Three holes in the top of a robot's shoulder let a driver reach screws deep inside. Once those are tight, the holes have to disappear. Datum: where the shoulder's vertical axis crosses its horizontal one; y along the horizontal axis, z up.

- Shoulder wall: 5 mm thick, round about the y axis, outer radius 78 mm.
- Holes: 17 mm, parallel to z, at x = ±30.1, y = -39.9 and at x = 0, y = -50.
- Inside: a wall with its face at y = -28; a motor of radius 56 mm about the y axis, fitted afterwards.
- Way in: a round opening of 122 mm, at y = -80.
- Must end flush outside, take paint, keep out splashes, and come out again for service.
- 150 a year.

The outer ends must follow a curved surface that cuts each hole at a different slant. Three loose plugs could be swapped or turned wrongly, so they are studs on one common web. Sintered PA12 gives that shape without a tool.

The studs are 16.2 mm across. The 0.4 mm round them takes a film of silicone, which seals the holes and can be cut again. All three stand parallel to z, so the piece goes straight up into the holes. Studs of 16.7 mm could jam: sintering holds about ±0.3 mm, which can take 0.15 mm from the room round a stud and put each outer stud another 0.15 mm off its hole, 0.3 mm in all where there would be 0.15 mm. At 16.2 mm, 0.1 mm is still left at the tightest spot. The studs' ends lie on the radius of 78 mm, flush with the shoulder.

The web is 2 mm thick, curved to the wall's inner radius of 73 mm, and 81 x 31 mm in plan. It can't pass through the holes, fits through the opening, and clears the inner wall by 1.4 mm and the motor by 15 mm.

CAD program (FreeCAD, mm):

```python
"""Shoulder plug. Three studs on one web, set in silicone from inside; they close a head's access holes flush with its top"""

import math
import FreeCAD as App
import Part
from FreeCAD import Vector

BOLT, SPLINE_CIRCLE = 5, 100
RADIUS, FACE = 78, -16  # of the shoulder head
WALL = 5
LINK_ANGLE = 53  # of the four link screws between the axes; the large ones stand clear of the heads' inner walls
ACCESS_D, ACCESS_PLAY, ACCESS_WEB = 17, 0.8, 2  # three plugged holes in each head, through which the link screws under it are spot-faced and driven


def polar(r, angle):
    return r * math.cos(math.radians(angle)), r * math.sin(math.radians(angle))


def across(r, y0, y1):
    """A cylinder along y."""
    return Part.makeCylinder(r, y1 - y0, Vector(0, y0, 0), Vector(0, 1, 0))


def slab(x0, x1, y0, y1, z0, z1, radius):
    """A block between limits, with its upright edges rounded."""
    block = Part.makeBox(x1 - x0, y1 - y0, z1 - z0, Vector(x0, y0, z0))
    upright = [e for e in block.Edges if e.BoundBox.ZLength > (z1 - z0) / 2]
    return block.makeFillet(radius, upright)


def link_holes():
    return [polar(SPLINE_CIRCLE / 2, half + angle) for half in (0, 180) for angle in (0, LINK_ANGLE, 90, 180 - LINK_ANGLE)]


def seat_thick():
    return 2 * BOLT + 2


def access_holes():
    return [(x, y) for x, y in link_holes() if y < FACE]


inside, reach, ((x, near), (_, far), _) = RADIUS - WALL, ACCESS_D / 2 + 2, access_holes()

web = slab(x - reach, reach - x, far - reach, min(near + reach, FACE - seat_thick() - 0.5), 0, RADIUS, reach / 2)
web = web.common(across(inside, -140, 0))

# the studs start overlong and are trimmed to the head's round top
studs = [Part.makeCylinder((ACCESS_D - ACCESS_PLAY) / 2, RADIUS + 2, Vector(px, py, 0)) for px, py in access_holes()]
plug = web.multiFuse(studs)
plug = plug.common(across(RADIUS, -140, 0))
plug = plug.cut(across(inside - ACCESS_WEB, -140, 0))

result = plug.removeSplitter()
Part.show(result)
```
